Please design the large wheel of a spur stage that drives a robot's hollow main axis. It sits on the reducer's input sleeve.

The sleeve's seat is 130.015 mm in diameter, with a 20 mm key that needs a keyway 4.9 mm deep in the wheel. Taking the sleeve's shoulder as zero, the seat is free up to a ball bearing at 34 mm. The pinion has 22 teeth, module 3, 20° pressure angle, and its axis is 168 mm away. The housing leaves at least 340 mm of diameter.

The motor gives the pinion 30 N m continuously and 75 N m at peak, in both directions; the wheel turns at up to 980 rpm in oil. It must not work loose under reversing load. The sleeve can be handled alone on the bench. 100 a year.

The centre distance fixes the teeth: 2 x 168 / 3 - 22 = 90. That gives a 270 mm pitch circle and a 276 mm outside.

The peak tooth force is 75 / 0.033 = 2.27 kN. On a 30 mm face the contact pressure is about 570 MPa, too much for soft steel over three shifts. I therefore take 16MnCr5, turned, hobbed, slotted for the key and case-hardened. Hardening distorts the bore by more than its fit allows, and the teeth run at 14 m/s, so the bore and the tooth flanks are ground afterwards. The 30 mm width leaves 4 mm to the bearing.

The bore is 129.965 mm, 0.05 tight on the sleeve, so that reversing torque cannot rock the key. Warmed by 150 K it grows 0.22 mm and drops on without force. Both ends of the bore have a 0.5 mm chamfer.

Teeth are thinned by 0.2 mm for running play. The body is a plain disc; lightening holes would add work to a part near the axis.

The model, in CadQuery:

```python
"""Centre gear 1."""

import math
import cadquery as cq

LEAD_IN = 1
TIGHT = 0.05  # on a ground diameter that is pressed or shrunk in
SNUG = 0.015  # on a keyed shaft or a bearing's seat, k6
HOLLOWS = {
    1: dict(module=3, wheel=90, width=30, sleeve=130, key=20),
    6: dict(module=2, wheel=80, width=18, sleeve=75, key=12),
}
BACKLASH = 0.2


def polar(r, angle):
    return (r * math.cos(math.radians(angle)), r * math.sin(math.radians(angle)))


def key_top(d, key):
    """How far from the axis the keyway of a hub reaches (DIN 6885)."""
    return d / 2 + {8: 3.3, 10: 3.3, 12: 3.3, 20: 4.9}[key]


def tooth_outline(module, teeth):
    """Involute teeth of 20 degrees, one of them on the x axis."""
    angle, pitch_r = math.radians(20), module * teeth / 2
    base_r, root_r, tip_r = pitch_r * math.cos(angle), pitch_r - 1.25 * module, pitch_r + module
    mid_r, step = (root_r + tip_r) / 2, 360 / teeth

    def involute(r):
        a = math.acos(base_r / r)
        return math.tan(a) - a

    def half(r):
        return math.degrees((math.pi * module / 2 - BACKLASH) / (2 * pitch_r) + involute(pitch_r) - involute(r))

    outline = cq.Workplane("XY").moveTo(*polar(root_r, -half(root_r)))
    for k in range(teeth):
        outline = (
            outline.threePointArc(polar(mid_r, k * step - half(mid_r)), polar(tip_r, k * step - half(tip_r)))
            .lineTo(*polar(tip_r, k * step + half(tip_r)))
            .threePointArc(polar(mid_r, k * step + half(mid_r)), polar(root_r, k * step + half(root_r)))
            .lineTo(*polar(root_r, (k + 1) * step - half(root_r)))
        )
    return outline.close()


def spur_gear(module, teeth, width, hole, key):
    """The teeth stand on z = 0."""
    r, lead = hole / 2, LEAD_IN / 2
    bore = (
        cq.Workplane("XZ")
        .polyline([(0, 0), (r + lead, 0), (r, lead), (r, width - lead), (r + lead, width), (0, width)])
        .close()
        .revolve(360, (0, 0), (0, 1))
    )
    keyway = cq.Workplane("XY").box(key_top(hole, key), key, width, centered=(False, True, False))
    return tooth_outline(module, teeth).extrude(width).cut(bore).cut(keyway)


def shrunk_bore(shaft, tight):
    """The bore of a gear that is shrunk on its k6 seat. Warmed to 170 C, this wheel is 0.17 loose and drops on without force."""
    return shaft + SNUG - tight


axis = 1

stage = HOLLOWS[axis]

result = spur_gear(stage["module"], stage["wheel"], stage["width"], shrunk_bore(stage["sleeve"], TIGHT), stage["key"])
```
